Screw lid for a child's straw bottle; 100,000 yearly. Datum: deck top, on axis, y forward.

- Neck: 60 mm, round right-hand bead 62.6 over crest, pitch 4, crossing +x at z −23.5 and climbing 2.2 turns. Shoulder z −29.5; rim z −4.7, narrowed to 52 inside and 53.8 outside.
- Gasket: 3 thick, bore 46.8, outside 57.4; squeeze it 0.6.
- Mouthpiece: grips a 2.3 deck by waists 13.6 × 9.6 at (0, 13.5) and 6 round at (−10.5, 6.5); 42 web beneath.
- Dome: 60 inside, rim z 0.5. Turns on a 3 mm pin at y −31, z 5, between ears 12.6 apart. Spring on pin: 4.8 across, 5.7 long.
- Button: 14 wide, rocks on a 2 × 19 pin at y 36.8, z −3.5; 5 mm return spring at z −10.

A 90 N upward pull puts 49 N on the hinge and 41 N on the button, and draws the dome's front wall inward; allow 0.5 mm. Washed at up to 95 °C.

PP suits the hot wash and can be moulded with all the mounts in one piece. The lid is 28.8 mm high and stops 0.7 mm above the shoulder. Under the deck a 48 mm spigot stretches the gasket's bore and holds it.

The bore is moulded plain and the thread cut afterwards. Its flanks are flat at 30°, its root is 63.1 across, and it ends in a 4 mm relief where the tool can stop.

Behind, two cheeks about 3 mm thick carry the hinge pin in 3.2 mm holes, with the spring in a pocket between them. A low lip, 59.4 across, centres the dome. At the front it rises to 3.4 mm over a width of 12, and stops the dome's wall after about 0.35 mm.

The button sits in a U-shaped surround 20 mm wide. Its pin hole is blind at one end, so the pin can only go in from the other. Slides form the surround and the knuckle's overhang.

CAD program (FreeCAD, mm):

```python
"""Lid."""

import FreeCAD as App
import Part
from FreeCAD import Vector
from math import cos, radians, sin, tan

DRAFT, PLAY = 1, 0.3
NECK_R = 30
PITCH = 4
THREAD_Z = 152
THREAD_H = 1.3
DECK_Z, LID_R, LID_H, BEAD_R, BEAD_FILLET = 175.5, 33.4, 28.8, 34.5, 2.2
LIP_R, LIP_H = 29.7, 1.8
LIP_CONE_R, LIP_CONE_Y = 32.6, 8  # a cone, set forward, on which the lip runs out toward the hinge
BACKSTOP_W, BACKSTOP_H = 12, 3.4  # the lip's taller stretch behind the catch
DECK_T, BORE_R, SPIGOT_R, SPIGOT_H = 2.3, 30.1, 24, 6
ROOT_R, ROOT_W, FLANK, GROOVE_RISE = NECK_R + THREAD_H + 0.25, 1.6, 30, 0.1  # the lid's thread, and its rise over the neck's
LEAD_IN, RELIEF_Z, RELIEF_W, RELIEF_R = 3, -12, 4, ROOT_R + 0.1  # its two ends
HINGE_Y = -31
HINGE_Z = 5
HINGE_PIN_D = 3
KNUCKLE_R = 5.1
KNUCKLE_W = 12.2
BAND_R = 5.7
BAND_W = 5.2
BAND_LOW = -2.5
PIN_PLAY = 0.2
POCKET_W = 6
HEEL_Y = LID_R + HINGE_Y
WIRE = 0.5
COIL_R = 2.15
LEG_DROP = 3.5
WALL_Y = 6.5
ROD_X = 10.5
SPOUT_Y = 13.5
WAIST_W = 13
WAIST_DEPTH = 9
VENT_HOLE = 5.6
PIVOT_Y, PIVOT_Z, SEAT_Y, SURROUND_W, SURROUND_Y, GUARD_H, GUARD_Y = 36.8, -3.5, 33.8, 20, 41.5, 6, 36
BUTTON_W = 14
BUTTON_LOW = -15
BUTTON_PIN_D = 2
BUTTON_PIN_L = 19
SPRING_Z = -6.5
SPRING_D = 5
SPRING_SINK = 1.2
HINGE = Vector(0, HINGE_Y, HINGE_Z)


def turned(*corners):
    """A solid about Z from the corners (r, z) or (r, z, fillet) of its half section."""
    points = [Vector(0, -c[0], c[1]) for c in corners]
    edges, start = [], points[-1]
    for i, corner in enumerate(points):
        if len(corners[i]) == 2:
            edges.append(Part.makeLine(start, corner))
            start = corner
            continue
        radius = corners[i][2]
        back = (points[i - 1] - corner).normalize()
        ahead = (points[i + 1] - corner).normalize()
        half = back.getAngle(ahead) / 2
        first = corner + back * (radius / tan(half))
        middle = corner + (back + ahead).normalize() * (radius / sin(half) - radius)
        last = corner + ahead * (radius / tan(half))
        edges.append(Part.makeLine(start, first))
        edges.append(Part.Arc(first, middle, last).toShape())
        start = last
    return Part.Face(Part.Wire(edges)).revolve(Vector(0, 0, 0), Vector(0, 0, 1), 360)


def prism(points, direction):
    """A solid from the corners of its base."""
    return Part.Face(Part.makePolygon(points + points[:1])).extrude(direction)


def across(profile, width):
    """A solid from the corners (y, z) of its profile, centred on X = 0."""
    return prism([Vector(-width / 2, y, z) for y, z in profile], Vector(width, 0, 0))


def hinge_cylinder(radius, width):
    """A cylinder on the hinge's axis, centred on X = 0."""
    return Part.makeCylinder(radius, width, HINGE - Vector(width / 2, 0, 0), Vector(1, 0, 0))


def drafted(solid, width, angle=DRAFT):
    """A solid trimmed to lie between two drafted sides that are width apart at the deck."""
    sides = [(side * (width / 2 - z * tan(radians(angle))), z) for side, z in ((1, -2), (1, 18), (-1, 18), (-1, -2))]
    between = prism([Vector(x, -50, z) for x, z in sides], Vector(0, 100, 0))
    return solid.common(between)


def knuckle():
    """Two cheeks that carry the pin, and a back that hides the spring between them."""
    back = COIL_R + WIRE + 0.1
    barrel = hinge_cylinder(KNUCKLE_R, 2 * KNUCKLE_W)
    foot = across([
        (KNUCKLE_R * cos(radians(2)), KNUCKLE_R * sin(radians(2))), (-HEEL_Y - 1, 0),
        (-HEEL_Y - 1, -HINGE_Z - 1.7), (KNUCKLE_R + 0.2, -HINGE_Z - 1.7),
    ], 2 * KNUCKLE_W).translated(HINGE)
    # the spring's pocket, open to the top and front
    pocket = across([
        (-back, -back + 0.4), (2, -HINGE_Z), (8, -HINGE_Z), (8, 7), (-7, 7), (-7, LEG_DROP), (-back - 0.1, LEG_DROP + 0.3),
    ], 2 * POCKET_W).translated(HINGE)
    # raised band
    band = hinge_cylinder(BAND_R, BAND_W).common(
        across(
            [(0, BAND_LOW), (0, BAND_R + 1), (-BAND_R - 1, BAND_R + 1), (-BAND_R - 1, BAND_LOW + 0.3)],
            2 * BAND_W,
        ).translated(HINGE)
    )
    pin = hinge_cylinder((HINGE_PIN_D + PIN_PLAY) / 2, 2 * KNUCKLE_W)
    return (
        drafted(foot, KNUCKLE_W)
        .common(Part.makeCylinder(LID_R, LID_H, Vector(0, 0, -LID_H / 2)))  # flush with the lid's wall
        .fuse(drafted(barrel, KNUCKLE_W))
        .fuse(band)
        .cut(drafted(pocket, POCKET_W, -DRAFT))
        .cut(pin)
        .removeSplitter()
    )


def trough(width, back, angle):
    """A solid U from back to the surround's front, width wide at the button's seat and narrowing forward by angle."""
    low = PIVOT_Z + BUTTON_LOW + BUTTON_W / 2 - 0.5
    x0, x1 = (width / 2 - (y - SEAT_Y) * tan(radians(angle)) for y in (back, SURROUND_Y))
    half = [Vector(0, back, low), Vector(x0, back, low), Vector(x1, SURROUND_Y, low), Vector(0, SURROUND_Y, low)]
    bottom = Part.Face(Part.makePolygon(half + half[:1])).revolve(Vector(0, 0, low), Vector(0, 1, 0), 180)
    sides = prism(
        [Vector(-x0, back, low), Vector(x0, back, low), Vector(x1, SURROUND_Y, low), Vector(-x1, SURROUND_Y, low)],
        Vector(0, 0, GUARD_H - low),
    )
    return bottom.fuse(sides).removeSplitter()


def surround():
    # the U that carries the button and stands proud of it as a guard; the pin's hole is blind
    part = trough(SURROUND_W, BORE_R - 1, DRAFT).cut(trough(BUTTON_W + 2 * PLAY, SEAT_Y, -DRAFT))
    # above the deck only the two cheeks stand
    above = across(
        [(0, -0.2), (SEAT_Y + 0.05, -0.2), (GUARD_Y, GUARD_H + 1), (0, GUARD_H + 1)],
        2 * SURROUND_W,
    )
    # their tops are drafted too
    front = SURROUND_Y + 1
    top = across([
        (SEAT_Y, GUARD_H), (front, GUARD_H - (front - SEAT_Y) * tan(radians(DRAFT))),
        (front, GUARD_H + 1), (SEAT_Y, GUARD_H + 1),
    ], 2 * SURROUND_W)
    pin = Part.makeCylinder(
        BUTTON_PIN_D / 2, SURROUND_W,
        Vector(BUTTON_PIN_L + 0.1 - SURROUND_W / 2, PIVOT_Y, PIVOT_Z), Vector(-1, 0, 0),
    )
    part = part.cut(above).cut(top).removeSplitter()
    # the cheeks' top front edges, then the whole outline of the front
    outline = [e for e in part.Edges if e.CenterOfMass.y > SURROUND_Y - 0.001]
    part = part.makeFillet(3, [e for e in outline if e.BoundBox.ZMin > GUARD_H - 1])
    part = part.makeFillet(0.7, [e for e in part.Edges if e.CenterOfMass.y > SURROUND_Y - 0.001])
    return part.cut(pin)


def lip():
    """Centres the dome: its outside is a lead-in, and its ends turn inward as they sink."""
    ring = turned((LIP_R - 2.1, -1), (LIP_R, -1), (LIP_R - 0.05, 0.6, 0.5), (LIP_R - 1.4, LIP_H), (LIP_R - 1.9, LIP_H))
    return ring.common(Part.makeCone(LIP_CONE_R, LIP_CONE_R - 4, 4, Vector(0, LIP_CONE_Y, -1)))


def backstop():
    # its straight face backs the dome's wall, so that an upward pull on the dome can't draw its catch in from under the button's hook
    ring = turned((LIP_R - 2.6, -1), (LIP_R, -1), (LIP_R - 0.1, BACKSTOP_H - 1.2, 0.5), (LIP_R - 1.4, BACKSTOP_H), (LIP_R - 2.4, BACKSTOP_H))
    height = BACKSTOP_H + 1
    top = BACKSTOP_W / 2 - height / tan(radians(75))
    stretch = prism(
        [Vector(-BACKSTOP_W / 2, 0, 0), Vector(BACKSTOP_W / 2, 0, 0), Vector(top, 0, height), Vector(-top, 0, height)],
        Vector(0, LID_R, 0),
    )
    return ring.common(stretch)


def lid_thread():
    """The groove and its relief. Its flanks are flat, so the lid hardly lifts when it grows in the heat."""
    # cut in the moulded bore, where a shop with an unscrewing core would mould it
    z, half = THREAD_Z + GROOVE_RISE - DECK_Z - 2 * PITCH, ROOT_W / 2 + (ROOT_R - NECK_R) * tan(radians(FLANK))
    helix = Part.makeHelix(PITCH, RELIEF_Z - z, ROOT_R)
    helix.translate(Vector(0, 0, z))
    profile = Part.makePolygon([
        Vector(ROOT_R, 0, z - ROOT_W / 2), Vector(ROOT_R, 0, z + ROOT_W / 2),
        Vector(NECK_R, 0, z + half), Vector(NECK_R, 0, z - half), Vector(ROOT_R, 0, z - ROOT_W / 2),
    ])
    groove = Part.Wire(helix).makePipeShell([profile], True, True)
    return groove.fuse(Part.makeCylinder(RELIEF_R, RELIEF_W, Vector(0, 0, RELIEF_Z - RELIEF_W / 2)))


threaded = True

bead_r, bead_z, spigot_z = BEAD_R - BEAD_FILLET, BEAD_FILLET - LID_H, -DECK_T - SPIGOT_H
lid = turned((0, 0), (LID_R, 0, 1.5), (LID_R + 0.3, bead_z), (bead_r, bead_z), (bead_r, -LID_H), (0, -LID_H))
bead_low, bead_top = Vector(0, -bead_r, -LID_H), Vector(0, -bead_r, bead_z + BEAD_FILLET)
bead_arc = Part.Arc(bead_low, Vector(0, -BEAD_R, bead_z), bead_top).toShape()
bead = Part.Face(Part.Wire([bead_arc, Part.makeLine(bead_top, bead_low)])).revolve(Vector(0, 0, 0), Vector(0, 0, 1), 360)
lid = lid.fuse(bead)
lid = lid.fuse(lip()).fuse(backstop()).fuse(knuckle()).fuse(surround())
# inside: a spigot for the gasket, and the bore with its lead-in
lid = lid.cut(
    turned((0, -DECK_T), (SPIGOT_R - 1.6, -DECK_T, 0.6), (SPIGOT_R - 1.4, spigot_z), (SPIGOT_R - 0.4, spigot_z),
           (SPIGOT_R - 0.08, spigot_z + 0.6), (SPIGOT_R, -DECK_T), (BORE_R, -DECK_T, 0.8), (BORE_R + 0.22, LEAD_IN - LID_H),
           (ROOT_R + 0.1, LEAD_IN - 1 - LID_H), (ROOT_R + 0.3, -LID_H), (0, -LID_H))
)
if threaded:
    lid = lid.cut(lid_thread())
# seat of the button spring
lid = lid.cut(
    Part.makeCylinder(SPRING_D / 2 + PLAY, SPRING_SINK, Vector(0, SEAT_Y, PIVOT_Z + SPRING_Z), Vector(0, -1, 0))
)
# holes for spout and vent
end_r = WAIST_DEPTH / 2
end_x = WAIST_W / 2 - end_r
y0, y1 = SPOUT_Y - end_r, SPOUT_Y + end_r
waist = Part.Wire([
    Part.makeLine(Vector(-end_x, y0, 0), Vector(end_x, y0, 0)),
    Part.Arc(Vector(end_x, y0, 0), Vector(end_x + end_r, SPOUT_Y, 0), Vector(end_x, y1, 0)).toShape(),
    Part.makeLine(Vector(end_x, y1, 0), Vector(-end_x, y1, 0)),
    Part.Arc(Vector(-end_x, y1, 0), Vector(-end_x - end_r, SPOUT_Y, 0), Vector(-end_x, y0, 0)).toShape(),
])
lid = lid.cut(Part.Face(waist).extrude(Vector(0, 0, -DECK_T)))
lid = lid.cut(Part.makeCylinder(VENT_HOLE / 2, DECK_T, Vector(-ROD_X, WALL_Y, -DECK_T)))

result = lid.removeSplitter()
Part.show(result)
```
